Two opposed solenoids shift a valve's small spool 3 mm either way, and each needs an armature that slides in a closed steel tube full of mineral oil, 17.2 mm in bore. Measured from a brass stop, 7.03 mm across, the armature rests 3 mm away, is pulled home with up to 200 N, and is pushed 3 mm back from rest when the other solenoid works; the tube's floor is 33.7 mm from the stop. A 4 mm hexagonal pin on the axis takes the thrust at the front, a hand-operated pin with a 9 mm head pushes at the back, and the pole's rim, 17.5 mm in bore, surrounds the front end as it closes. Oil must change ends quickly, the piece must not gall in its tube, and production is 4,000 a year.

The length follows from the tube: 33.7 mm less 3 mm at rest and 3 mm of push-back leaves 27.7 mm. At 27 mm long, the armature stays 0.7 mm clear of the floor.

It is turned from free-cutting steel 11SMnPb30, which is magnetic and machines quickly. Its diameter of 17 mm leaves 0.1 mm a side in the tube and 0.25 mm in the pole's rim. A 20 micrometre coat of electroless nickel keeps steel from galling on steel.

The ring-shaped gap round it has only 5.4 mm² for oil. Two 3 mm holes along its length add 14.1 mm², so the oil has 3.6 times the area and slows the stroke far less. They lie 5.5 mm from the axis. That leaves a solid middle 8 mm across for the push pin and the brass stop, and the stop can't cover the holes.

CAD program (CadQuery, mm):

```python
"""Armature."""

import cadquery as cq

ARMATURE_D, ARMATURE_L, ARMATURE_EDGE, OIL_HOLES, OIL_HOLE_D = 17, 27, 0.2, [(-5.5, 0), (5.5, 0)], 3

result = (
    cq.Workplane("XY")
    .circle(ARMATURE_D / 2)
    .extrude(ARMATURE_L)
    .faces("|Z")
    .edges()
    .chamfer(ARMATURE_EDGE)
    .faces(">Z")
    .workplane(origin=(0, 0, ARMATURE_L))
    .pushPoints(OIL_HOLES)
    .hole(OIL_HOLE_D)
)
```
